- The moving iron of a solenoid that releases a breaker's latches, in pulses of a fraction of a second.
- Heights are measured from the solenoid's base.
- Fixed pole below: 16 mm in diameter, face at 14 mm.
- Stroke: 3.5 mm downward. A non-magnetic shim, 0.2 mm thick, travels under the armature and keeps it from sticking.
- Guide: a bore of 16.25 mm through bobbin and cap. The cap's iron plate lies between 33 and 36 mm and must feed flux into the armature throughout the stroke. The cap's iron roof is at 39.5 mm; stay 2 mm below it.
- A 5 mm push rod of non-magnetic steel is fixed in its centre and must never slip.
- 8,000 a year.

At rest the lower face stands at 14 + 3.5 + 0.2 = 17.7 mm, which leaves the stroke and the shim. The top is at 37.5 mm, 2 mm under the roof, so the roof doesn't pull it the wrong way. That makes a cylinder 19.8 mm long.

The diameter of 16 mm matches the pole's face and leaves 0.125 mm to the bore on each side. The flux has to cross this side gap, so it is kept small.

At rest the armature fills the cap's plate over its full 3 mm. Pulled in, its top is at 34 mm, 1 mm into the plate. The chamfer takes 0.3 mm of that, so it overlaps by 0.7 mm at full diameter. That is the weak side of this length, but by then the working gap has closed.

It is turned from free-cutting steel, which is soft enough magnetically for short pulses. The bore is reamed to 4.97 mm, and the 5 mm rod is pressed in over the whole length. Thin zinc plating protects it.

The model, in build123d:

```python
"""Armature."""

from functools import cache
from build123d import *

TIGHT = 0.03  # interference of a pressed pin
COIL_STROKE = 3.5
CORE_D = 16
CORE_TOP = 14
RESIDUAL_GAP = 0.2
ARMATURE_Z = (CORE_TOP + COIL_STROKE + RESIDUAL_GAP, 37.5)


def outline(*corners, r=0):
    """A polygon through (u, v) or (u, v, radius) corners; r rounds those that name no radius."""
    face = Face(Wire.make_polygon([c[:2] for c in corners]))
    for c in corners:
        if radius := (c[2] if len(c) > 2 else r):
            face = face.fillet_2d(radius, [face.vertices().sort_by_distance((*c[:2], 0))[0]])
    return face


def steps(start, *sections, bore=0.0, lead=0.3):
    """A turned body along z from start, through (diameter, end) sections, with a lead-in at both ends."""
    points, z = [], start
    for d, end in sections:
        points += [(d / 2, z), (d / 2, end)]
        z = end
    if lead:
        (r0, _), (r1, _) = points[0], points[-1]
        points = [(r0 - lead, start), (r0, start + lead), *points[1:-1], (r1, z - lead), (r1 - lead, z)]
    revolve(Plane.XZ * outline((bore / 2, start), *points, (bore / 2, z)), Axis.Z)


@cache
def make_armature():
    with BuildPart() as armature:
        steps(ARMATURE_Z[0], (CORE_D, ARMATURE_Z[1]), bore=5 - TIGHT)
    return armature.part


result = make_armature()
```
